- Drives the first wheel of a robot gearbox from a servo motor's shaft.
- Datum: the shaft's end face, positive forwards. The shaft has a 12 mm bore (JS6), 22 mm deep, in a 19 mm nose with a 21 mm collar, 3.5 mm long, at its end.
- Mesh: straight teeth, module 1.5, 45 teeth, 20 degrees, covering 10 to 16 mm.
- It passes through a 75 mm bore when the motor is fitted; nothing may reach beyond 22 mm.
- Load: 15 N m both ways, a tooth force of 473 N; up to 5,000 rpm in gear oil.
- It must come off again when the shaft seal behind it is changed.
- No noise limit; cost matters more than quiet running.
- 4,000 a year.

The 6 mm face is enough: 444 N / (6 × 1.5 × 0.4) = 123 MPa at the tooth root. Reversing load and sliding ask for hard flanks, so I take 16MnCr5, forged, turned, hobbed and case-hardened to 0.5 mm.

Grinding the flanks would cost an operation that the brief does not ask for. They stay as hobbed, with the teeth thinned by 0.15 mm for quench distortion. The shank is ground last, held on the pitch line, so that it runs true to the teeth.

That shank is 12.03 mm (js6) by 20 mm and is pressed in; at the loosest fit I estimate 35 N m before it slips, to be tested. It is also the thinnest section behind the gear: 473 N at 13 mm bends it with about 36 MPa and 15 N m twists it with 44 MPa, together about 85 MPa (von Mises), which is low for this steel. A 3.5 mm hole through the middle admits oil under pressure to drive the pinion out.

A 17.5 mm neck carries the gear ahead of the shaft, and a shallow dish lightens its face. The tips measure 70.5 mm and clear the 75 mm bore.

The part in CadQuery (millimetres):

```python
"""Pinion. z = 0 is the shaft's end face, and z points back into the shaft, against the brief's datum.

GEAR_Z and NOSE_Z are measured from the motor's mounting face, 20 mm behind the shaft's end.
"""

import math
import cadquery as cq

LEAD_IN, EDGE = 0.5, 0.3  # chamfers of seats, and of other edges
MODULE, TEETH, PRESSURE_ANGLE, BACKLASH = 1.5, 45, 20, 0.15  # the shop has no gear grinder: the flanks stay as hobbed, with room for the quench's distortion
PINION_D = MODULE * (TEETH + 2)
GEAR_Z, GEAR_W, GEAR_HUB_D, GEAR_HUB_H = -36, 6, 28, 1.5
DISH_D, DISH_DEPTH = 59, 1.2
NECK_D, OIL_HOLE = 17.5, 3.5
SHANK_D = 12
SHANK_L = 20
SHANK_FIT = 0.03
NOSE_Z = -20


def polar(radius, angle):
    return radius * math.cos(math.radians(angle)), radius * math.sin(math.radians(angle))


def half_section(points):
    """The sketch that a round piece is revolved from; points are (diameter, z)."""
    return cq.Workplane("XZ").polyline([(d / 2, z) for d, z in points]).close()


def gear_outline():
    """Involute teeth; a tooth lies on +x."""
    pitch, tip, root = MODULE * TEETH / 2, PINION_D / 2, MODULE * (TEETH / 2 - 1.25)
    base = pitch * math.cos(math.radians(PRESSURE_ANGLE))
    unrolled = lambda r: math.tan(math.acos(base / r)) - math.acos(base / r)
    half = lambda r: math.degrees((math.pi * MODULE / 2 - BACKLASH) / (2 * pitch) + unrolled(pitch) - unrolled(r))
    foot, step = root + 0.38 * MODULE, 360 / TEETH
    gear = cq.Workplane("XY").moveTo(*polar(foot, -half(foot)))
    for a in [k * step for k in range(TEETH)]:
        gear = (
            gear.threePointArc(polar(pitch, a - half(pitch)), polar(tip, a - half(tip)))
            .lineTo(*polar(tip, a + half(tip)))
            .threePointArc(polar(pitch, a + half(pitch)), polar(foot, a + half(foot)))
            .threePointArc(polar(root, a + step / 2), polar(foot, a + step - half(foot)))
        )
    return gear.close()


def pinion_turned():
    """The blank, from the hub's face round to the shank's end; z = 0 is the shoulder that meets the shaft."""
    face, shank = GEAR_Z - NOSE_Z, SHANK_D + SHANK_FIT
    hub, dish, back = face - GEAR_HUB_H, face + DISH_DEPTH, face + GEAR_W
    front = [(GEAR_HUB_D, hub), (GEAR_HUB_D + 1.4, dish - 0.8), (GEAR_HUB_D + 4, dish), (DISH_D - 3, dish), (DISH_D, face), (PINION_D - 0.6, face), (PINION_D, face + 0.3)]
    rear = [(PINION_D, back - 0.3), (PINION_D - 0.6, back), (NECK_D + 2, back), (NECK_D, back + 1), (NECK_D, 0), (shank + 2 * EDGE, 0), (shank, EDGE), (shank, SHANK_L - 1.5), (shank - 1, SHANK_L)]
    return front, rear


front, rear = pinion_turned()
hub = front[0][1]
pinion = (
    half_section([(OIL_HOLE, hub + LEAD_IN), (OIL_HOLE + 2 * LEAD_IN, hub), *front, *rear, (OIL_HOLE, SHANK_L)])
    .revolve(360, (0, 0, 0), (0, 1, 0))
    .intersect(gear_outline().extrude(2 * SHANK_L, both=True))
)

result = pinion
```
